The back of a powered prosthetic hand needs a cover over its circuit board, which has a radio. It is worn daily under a glove that leaves 95 mm of width and 30 mm behind the seam.

Datum: wrist face centre, Y toward the palm, Z toward the fingertips. The cover meets the palm shell at Y 0. That shell's edge is 1.6 mm thick, with a rebate inside it 0.8 wide and 1.0 high, up to Z 76. The wrist plate ends at Z 4.5. The metal knuckle block begins on an arc through (X, Z) = (-46, 81.6), (-10, 83) and (46, 77.2).

Three M2 screws arrive from the palm side through a metal plate whose back face is at Y -16, at (-20.3, 75), (20.3, 74) and (10.75, 9.5). An oval rubber button, 19 x 28 mm, sits at Z 60, tilted 4°. Its stem must reach a switch on the board. We need 600 a year.

The radio rules out metal, and the double-curved back suits a mould, so the cover is injection moulded in PC-ABS with a 1.6 mm wall.

A lip 0.7 mm thick stands 0.9 mm past the seam into the palm shell's rebate. It lines up the two edges and leaves 0.1 mm of play. The gaps to the wrist plate and to the knuckle block also start at 0.1 mm at the seam, and widen toward the back with the draft.

Three bosses reach in to the metal plate at Y -16, so tightening the screws clamps the bosses on metal and does not bend the skin. Each has a hole 2.9 mm across and 4.4 deep for a threaded insert, because a thread cut in the plastic would wear each time the hand is opened. The bosses widen toward the skin, which lets them leave the mould.

The button lies in an oval recess with 0.15 mm of room all round. A 10 mm hole in its floor lets the stem through to the switch.

The part in CadQuery (millimetres):

```python
"""Back cover."""

import math
import cadquery as cq

PALM_ROWS = [(2, -25, 25, -25, 24, (2, 2, 0)), (9, -25.8, 25.6, -25, 23.9, (2.05, 2.05, 0)), (14, -29, 28.7, -25, 23.2, (2.3, 2.25, 0)),
             (19, -33.5, 32.8, -25.2, 22, (2.6, 2.5, 0)), (25, -37.5, 35.2, -25.5, 20.5, (3, 2.8, 0)), (39, -40, 37.8, -25.6, 16.5, (3.6, 3, 1)),
             (54, -41, 39.7, -25, 14.5, (4.2, 3, 3)), (68, -41.3, 41, -24, 13.8, (4.5, 3, 4)), (82, -41.5, 42.5, -22.5, 13.4, (4.5, 3, 4.5)),
             (96, -41.2, 42.9, -20.8, 13, (4.5, 3, 4.5))]
COVER_WALL = 1.6
SEAM = 0.1
DRAFT = 1
LIP = (0.7, 0.9, 76)  # of the back cover, in a rebate of the palm shell: thick, high, up to z
COVER_EDGE = ((-46, 81.6), (-10, 83), (46, 77.2))
BUTTON_AT = (0, -24.05, 60)
BUTTON_TILT = 4
BUTTON = (9.5, 14)
WRIST_T = 4.5
PLATE_Y = (-16, -13.5)
PALM_SCREWS = ((-20.3, 75), (20.3, 74), (10.75, 9.5))
INSERT_HOLE = (2.9, 4.4)
LENGTHWISE = cq.Plane(origin=(0, 0, 0), xDir=(0, 0, 1), normal=(0, 1, 0))  # lofts that part into back and palm


def section(row, slope, side, count=16):
    """The outline across X: one half of a full ellipse that leans in from mid by slope, the draft; the upper one may be hollowed."""
    x, y0, y1, z0, z1, above, below, hollow, mid = row
    y, half = (y0 + y1) / 2, (y1 - y0) / 2
    high, power, dip = (z1 - mid, above, hollow) if side > 0 else (z0 - mid, below, 0)
    lean, fine = min(slope * abs(high), 0.6 * half), []
    for k in range(401):
        c, rise = math.cos(k * math.pi / 400), math.sin(k * math.pi / 400) ** (2 / power) if 0 < k < 400 else 0
        u = math.copysign(abs(c) ** (2 / power), c)
        fine.append(cq.Vector(x, y + (half - lean * rise) * u, mid + high * rise - dip * max(1 - (u / 0.8) ** 2, 0) ** 2))
    run = [0]
    for a, b in zip(fine, fine[1:]):
        run.append(run[-1] + (b - a).Length)
    points, i = [fine[0]], 0
    for k in range(1, count):
        s = run[-1] * k / count
        while run[i + 1] <= s:
            i += 1
        points.append(fine[i] + (fine[i + 1] - fine[i]) * ((s - run[i]) / (run[i + 1] - run[i])))
    points.append(fine[-1])
    ways = [cq.Vector(0, -lean, sign * high).normalized() * (run[-1] / count) for sign in (1, -1)]
    curve = cq.Edge.makeSpline(points, tangents=ways, parameters=list(range(count + 1)), scale=False)
    return cq.Wire.assembleEdges([curve, cq.Edge.makeLine(cq.Vector(x, y0, mid), cq.Vector(x, y1, mid))])


def even(rows, count=20):
    """Rows at even steps, on curves that pass through the given ones and never overshoot them."""
    steps = [math.hypot(b[0] - a[0], max(abs(v - u) for u, v in zip(a[1:5], b[1:5]))) for a, b in zip(rows, rows[1:])]
    rates = [[(v - u) / h for u, v in zip(a, b)] for a, b, h in zip(rows, rows[1:], steps)]
    slopes = [rates[0], *([2 * p * q / (p + q) if p * q > 0 else 0 for p, q in zip(a, b)] for a, b in zip(rates, rates[1:])), rates[-1]]
    out = []
    for i in range(count):
        s, k = i * sum(steps) / (count - 1), 0
        while k < len(steps) - 1 and s > steps[k]:
            s, k = s - steps[k], k + 1
        t, h = s / steps[k], steps[k]
        out.append([(1 + 2 * t) * (1 - t) ** 2 * a + t * (1 - t) ** 2 * h * p + t * t * (3 - 2 * t) * b + t * t * (t - 1) * h * q
                    for a, b, p, q in zip(rows[k], rows[k + 1], slopes[k], slopes[k + 1])])
    return out


def neighbours(rows):
    return [(rows[max(k - 1, 0)], rows[min(k + 1, len(rows) - 1)]) for k in range(len(rows))]


def palm_body(wall, side):
    """A smooth solid through the palm's rows, less a wall. side gives one half; a room then reaches 1 past the parting."""
    rows = [[r[0], *(r[i] + wall * math.hypot(1, (b[i] - a[i]) / (b[0] - a[0])) * (1 if i % 2 else -1) for i in range(1, 5)), *r[5], -side * bool(wall)]
            for r, (a, b) in zip(PALM_ROWS, neighbours(PALM_ROWS))]
    rows = even(rows)
    steep = [min(math.hypot(1, max(abs(b[1] - a[1]), abs(b[2] - a[2])) / (b[0] - a[0])), 4) for a, b in neighbours(rows)]
    at = cq.Location(LENGTHWISE)
    return cq.Solid.makeLoft([section(r, math.tan(math.radians(1.5)) * s, side).moved(at) for r, s in zip(rows, steep)])


def under_edge(drop, foot=WRIST_T + SEAM, lean=0.6, depth=30):
    """The room between the wrist plate and the cover's upper edge, lowered by drop, drafted toward the back."""
    wires = []
    for y in (-2, depth):
        inset = y * math.tan(math.radians(lean))
        start, middle, end = [(x, z - drop - inset) for x, z in COVER_EDGE]
        wires.append(
            cq.Workplane("XZ", origin=(0, -y, 0))
            .moveTo(*start)
            .threePointArc(middle, end)
            .lineTo(end[0], foot + inset)
            .lineTo(start[0], foot + inset)
            .close()
            .val()
        )
    return cq.Workplane(obj=cq.Solid.makeLoft(wires, True))


def pillar(at, direction, d, length, draft):
    """A round boss or hole from at along direction; with draft it narrows on the way."""
    return cq.Solid.makeCone(d / 2, d / 2 - length * math.tan(math.radians(draft)), length, cq.Vector(*at), cq.Vector(*direction))


def button_seat():
    outline = (
        cq.Workplane("XY", origin=BUTTON_AT)
        .transformed(rotate=(90 - BUTTON_TILT, 0, 0))
        .ellipse(BUTTON[0] + 0.15, BUTTON[1] + 0.15)
        .val()
    )
    seat = cq.Solid.extrudeLinear(outline, [], cq.Vector(0, -3, 0))
    x, y, z = BUTTON_AT
    return cq.Workplane(obj=seat).union(cq.Workplane(obj=pillar((x, y - 1, z), (0, 1, 0), 10, 4, DRAFT)))


def cover_bosses():
    return [pillar((x, PLATE_Y[0], z), (0, -1, 0), 5.6, 12, -DRAFT) for x, z in PALM_SCREWS]


def lip_room():
    """All that lies inside the outer face of the back cover's lip."""
    thick, high, top = LIP
    slab = cq.Workplane("XY", origin=(0, -0.5, 0)).box(120, 0.5 + high, top, centered=(True, False, False))
    return cq.Workplane(obj=palm_body(COVER_WALL - thick, 1)).intersect(slab)


room = cq.Workplane(obj=palm_body(COVER_WALL, -1).cut(*cover_bosses()))
insert_holes = (
    cq.Workplane("XZ", origin=(0, PLATE_Y[0], 0))
    .pushPoints(PALM_SCREWS)
    .circle(INSERT_HOLE[0] / 2)
    .extrude(INSERT_HOLE[1])
)

result = (
    cq.Workplane(obj=palm_body(0, -1))
    .union(lip_room())
    .intersect(under_edge(SEAM))
    .cut(room)
    .cut(button_seat())
    .cut(insert_holes)
)
```
